- Front closure of a thermostat's mains module. It joins the module to the wall plate, holds the board down and protects a four-pin link.
- Datum: box centre, back of the plate; z into the room, mm.
- Plate: z 0 to 1; hole 47 square, corners 14.5, notched to x ±24.1 for 6.2 at y = 0.
- Housing behind: 47 square bore with 1 degree draft. Two side windows at y = 0, 5.6 wide, have their bearing edge at z −13.0 and are open to z −17.5. Inside them the floor is at z −16.0.
- Board face at z −2.0; its edge is notched to x ±21.5 for 9.6 at y = 0. Leads rise 3 from it.
- Pins: 2.54 pitch along x, centred at (13.5, 10.6), tips at z 5.8. Their header, 10.16 x 2.54, ends at z 1.8. The 10.16 x 2.54 socket ends at z 3.0 when home. An inverted front unit must not touch the pins.
- Front unit's back: z 3.5, with a 14.1 x 6.4 opening round the link. Behind the opening its circuit board lies at z 7.0, and the socket's solder feet reach down to z 6.8.
- Wires load each side with up to 45 N.
- Straight-opening mould; 100,000 a year.

The lid insulates mains and has to spring, which suits moulded flame-retardant polycarbonate. A 50 square flange, 1.7 thick at its rim and 1.2 over the board, covers the plate's hole and ends at z 2.7, clear of the front unit. Its spigot reaches the board at z −2.

Two clips, 9 wide, run down inside the housing. Their catches overlap the window edges by 0.7. Bending a clip that far over 11.15 strains its root by about 1.5 x 1.37 x 0.7 / 11.15² = 1.2%. The catch faces are square, so a pulled wire cannot cam them out; 45 N on 5 x 0.7 is 13 N/mm². They sit at z −13.15, with 0.15 of play so that they can snap home. Slots through the flange let the mould form them without slides.

The link's shroud has a 10.46 x 2.84 bore, 0.15 larger a side than the socket, and a 0.6 funnel. It stands to z 6.6, 0.8 above the pins, so an inverted unit strikes plastic first.

The part in CadQuery (millimetres):

```python
"""Cup lid."""

from math import radians, tan
import cadquery as cq

DRAFT, RIB_DRAFT = 1, 0.5
PLAY = 0.2  # a side, between mouldings
PILOT_PLAY = 0.15  # a side, in the guides that bring the link together
FRAME_H = 89
LINK_X, LINK_Y, LINK_PITCH, LINK_PINS = 13.5, 10.6, 2.54, 4
SHROUD_L, SHROUD_W = LINK_PINS * LINK_PITCH + 2 * PILOT_PLAY, LINK_PITCH + 2 * PILOT_PLAY  # one bore takes header and socket
SHROUD_WALL, SHROUD_TOP, FUNNEL = 1.2, 6.6, 0.6
PLATE_T = 1
CUP_W = 50
CUP_R = 16
CUP_WALL = 1.5
MOUTH_W, MOUTH_R = CUP_W - 2 * CUP_WALL, CUP_R - CUP_WALL
POWER_DEPTH = 2
LID_T, LID_ROOM, SPIGOT_T = 1.2, 1.5, 1.4  # the lid's underside leaves room for the board's leads
LID_TOP = LID_ROOM + LID_T
CLIP_W, CLIP_L, CATCH_W, CATCH_DEPTH, CATCH_BARB = 9, 15.5, 5, 13, 0.7  # the lid's clips lie inside the cup
CATCH_PLAY = 0.15  # the catches are square to their clips, so that the wires' pull or push can't cam them out
CLIP_X, CATCH_Z = MOUTH_W / 2 - PLAY - SPIGOT_T, -CATCH_DEPTH - CATCH_PLAY


def lean(height, angle=DRAFT):
    return height * tan(radians(angle))


def rounded_block(w, h, r, z0, z1, taper=0, x=0, y=0, edge=0):
    """A rounded rectangle, w by h at z0, that narrows by its draft toward z1, where its edge may be rounded."""
    outline = cq.Sketch().rect(w, h).vertices().fillet(r)
    block = cq.Workplane("XY", origin=(x, y, z0)).placeSketch(outline).extrude(z1 - z0, taper=taper)
    if edge:
        block = block.faces(">Z" if z1 > z0 else "<Z").edges().fillet(edge)
    return block


def prism(profile, width, taper=0):
    """A profile of (y, z) points, drawn out to a width along x; with a taper, its sides lean in from the top down."""
    heights = [z for _, z in profile]
    bar = cq.Workplane("YZ").polyline(profile).close().extrude(width / 2, both=True)
    if taper:
        sides = (
            cq.Workplane("XY", origin=(0, 0, max(heights)))
            .rect(width, 2 * FRAME_H)
            .extrude(min(heights) - max(heights), taper=taper)
        )
        bar = bar.intersect(sides)
    return bar


def catch_slot():
    """The way through the lid's flange to a clip's catch."""
    inner, outer = CLIP_X + 1.1, CUP_W / 2 + 1
    return prism([(inner, LID_TOP), (inner + lean(CATCH_DEPTH, 0.6), CATCH_Z), (outer, CATCH_Z), (outer + 1, LID_TOP)], CATCH_W + 0.6, DRAFT)


def lid_room():
    return rounded_block(2 * CLIP_X, 2 * CLIP_X, MOUTH_R - PLAY - SPIGOT_T, -POWER_DEPTH, LID_ROOM, RIB_DRAFT, edge=0.5)


outer, tip = CLIP_X + SPIGOT_T, MOUTH_W / 2 - lean(CATCH_DEPTH) + CATCH_BARB
end, link = outer - lean(CLIP_L + PLATE_T, 0.6), dict(x=LINK_X, y=LINK_Y)
clip = prism([(CLIP_X, PLATE_T), (CLIP_X, -POWER_DEPTH), (CLIP_X + lean(CLIP_L, 0.6), -CLIP_L), (end, -CLIP_L), (outer, PLATE_T)], CLIP_W, DRAFT)
catch = prism([(end - 0.5, CATCH_Z), (end - 0.5, -CLIP_L), (end, -CLIP_L), (tip, CATCH_Z - 0.4), (tip, CATCH_Z)], CATCH_W)

lid = (
    rounded_block(CUP_W, CUP_W, CUP_R, PLATE_T, LID_TOP, edge=0.5)
    .union(rounded_block(2 * outer, 2 * outer, MOUTH_R - PLAY, PLATE_T, -POWER_DEPTH, 0.6))
    .cut(lid_room())
)
for angle in (90, -90):
    turn = (0, 0, 0), (0, 0, 1), angle
    lid = lid.union(clip.rotate(*turn)).union(catch.rotate(*turn)).cut(catch_slot().rotate(*turn))

# The shroud stands taller than the link's pins: it guards them, funnels the socket on to them, and stops a front unit that is upside down.
for z in (SHROUD_TOP, LID_ROOM - 1):
    lid = lid.union(rounded_block(SHROUD_L + 2 * SHROUD_WALL, SHROUD_W + 2 * SHROUD_WALL, SHROUD_WALL, LID_ROOM, z, RIB_DRAFT, **link))
for z0, z1, taper in ((LID_ROOM, SHROUD_TOP, RIB_DRAFT), (SHROUD_TOP - FUNNEL, SHROUD_TOP, 45), (LID_ROOM, LID_ROOM - 1, 20)):
    flare = 2 * lean(abs(z1 - z0), taper)
    bore = (
        cq.Workplane("XY", origin=(LINK_X, LINK_Y, z0))
        .rect(SHROUD_L, SHROUD_W)
        .workplane(offset=z1 - z0)
        .rect(SHROUD_L + flare, SHROUD_W + flare)
        .loft(ruled=True)
    )
    lid = lid.cut(bore)

result = lid
```
